A solder feeder pinches wire between a driven wheel and an idle wheel. The lever carries the idle wheel, and a thumb on its tail opens the gap for threading. Datum: midway between the wheels; y up, z forward from the back of the feeder's body.

- Pivot: a 4 mm pin at (−16, 28), fixed in the lever.
- Wheel axle: a 4 mm seat at (−8.5, 0), fixed in the lever.
- Spring: 4 mm across, 13 mm long as fitted, pushing toward +x at y −34, z 4. Its inner end stands at x −12. Force 9 N closed, 25 N open.
- Stop screw: its end is at x −8, y −36, z 4.
- Swing: 2.5°.
- Room: z 0 to 6.6. Around the pivot x −22.5 to −11; at the axle, from y −6 to 6, x −22.5 to −3.5; at the spring x −19.5 to −7.7. The body ends at y −42, and the tail must stick out below.
- 600 a year.

The spring acts 62 mm below the pivot and the wheel 28 mm, so 9 N at the spring gives 20 N at the wheels. A plain arm, 8 mm wide and 6 mm thick, does this and has 0.6 mm of play in its room.

To open it fully, a thumb 85 mm below the pivot pushes with 25 × 62/85 = 18 N. That bends the arm hardest at the spring's notch: 18 × 23/(6 × 4²/6) = 26 MPa. This is low for 6061-T6, so I mill it from aluminium plate and leave it bare.

The arm runs straight down from the pivot, with a short branch to the axle. It then steps 4 mm toward the wire, so that its edge meets the stop screw at x −8. The tail ends about 19 mm below the body, where a thumb finds it.

A notch 4 mm deep seats the spring and keeps it from sliding along the arm. Half the width remains there. Pin and axle are pressed into reamed holes 0.02 mm undersize.

CAD program (CadQuery, mm):

```python
"""Feed lever. Carries the guide wheel; its tail is pushed aside to thread the wire. Its pin is pressed in, and turns in the block before it and in the plate behind it."""

import math

import cadquery as cq

FIT = 0.02  # reamed this much under a pin that is pressed in, and over one that slips in
LEAD_IN = 0.4
DOWEL = 4
WHEEL_X = 8.5
LEVER_PIVOT = (-16, 28)
LEVER_T = 6
LEVER_W = 8
LEVER_FILLET = 3.5
LEVER_PLAY = 0.3
LEVER_LINE = [LEVER_PIVOT, (-16, -21), (-12, -27), (-12, -44), (-8, -57)]
LEVER_SPRING = dict(wire=0.7, outer=4, active_coils=10, free_length=14.5, fitted_length=13)
LEVER_SPRING_Y = -34
SPRING_SEAT, SPRING_SEAT_R = 4, 1.6  # a notch in the lever
AXLE_SEAT = 4
LEVER_Z = (LEVER_PLAY, LEVER_PLAY + LEVER_T)
SPRING_SEAT_X = LEVER_LINE[2][0] - LEVER_W / 2 + SPRING_SEAT
INNER_BENDS = [(-12, -19.8), (-16, -28.2), (-8, -43.4)]  # roughly, the hollow corners of the bar

base = cq.Workplane("XY", origin=(0, 0, LEVER_Z[0]))


def bar(a, b):
    """A round-ended length of the lever from a to b."""
    dx, dy = b[0] - a[0], b[1] - a[1]
    return (
        base.center((a[0] + b[0]) / 2, (a[1] + b[1]) / 2)
        .slot2D(math.hypot(dx, dy) + LEVER_W, LEVER_W, math.degrees(math.atan2(dy, dx)))
        .extrude(LEVER_T)
    )


# the bent bar
lever = bar(LEVER_LINE[0], LEVER_LINE[1])
for a, b in zip(LEVER_LINE[1:], LEVER_LINE[2:]):
    lever = lever.union(bar(a, b))

z_mid = sum(LEVER_Z) / 2
corners = [
    lever.edges("|Z").edges(cq.selectors.NearestToPointSelector((x, y, z_mid))).val()
    for x, y in INNER_BENDS
]
lever = lever.newObject(corners).fillet(LEVER_FILLET)

# the arm for the wheel, which flares into the bar
side = LEVER_PIVOT[0] + LEVER_W / 2
root = LEVER_W / 2 + LEVER_FILLET
bow = LEVER_FILLET * math.sqrt(0.5)
arm = (
    base.moveTo(LEVER_PIVOT[0], -root)
    .lineTo(side, -root)
    .threePointArc((side + LEVER_FILLET - bow, -root + bow), (-WHEEL_X, -LEVER_W / 2))
    .threePointArc((-WHEEL_X + LEVER_W / 2, 0), (-WHEEL_X, LEVER_W / 2))
    .threePointArc((side + LEVER_FILLET - bow, root - bow), (side, root))
    .lineTo(LEVER_PIVOT[0], root)
    .close()
    .extrude(LEVER_T)
)
lever = lever.union(arm)

# the spring seat
notch = (
    base.center(SPRING_SEAT_X - LEVER_W / 2, LEVER_SPRING_Y)
    .rect(LEVER_W, LEVER_SPRING["outer"] + 2 * SPRING_SEAT_R)
    .extrude(LEVER_T)
    .edges("|Z")
    .fillet(SPRING_SEAT_R)
)
lever = lever.cut(notch)

# reamed holes for the pin and the axle
lever = (
    lever.faces(">Z")
    .workplane(origin=(0, 0, 0))
    .pushPoints([LEVER_PIVOT])
    .cskHole(DOWEL - FIT, DOWEL - FIT + 2 * LEAD_IN, 90)
)
lever = (
    lever.faces(">Z")
    .workplane(origin=(0, 0, 0))
    .pushPoints([(-WHEEL_X, 0)])
    .cskHole(AXLE_SEAT - FIT, AXLE_SEAT - FIT + 2 * LEAD_IN, 90)
)

result = lever
```
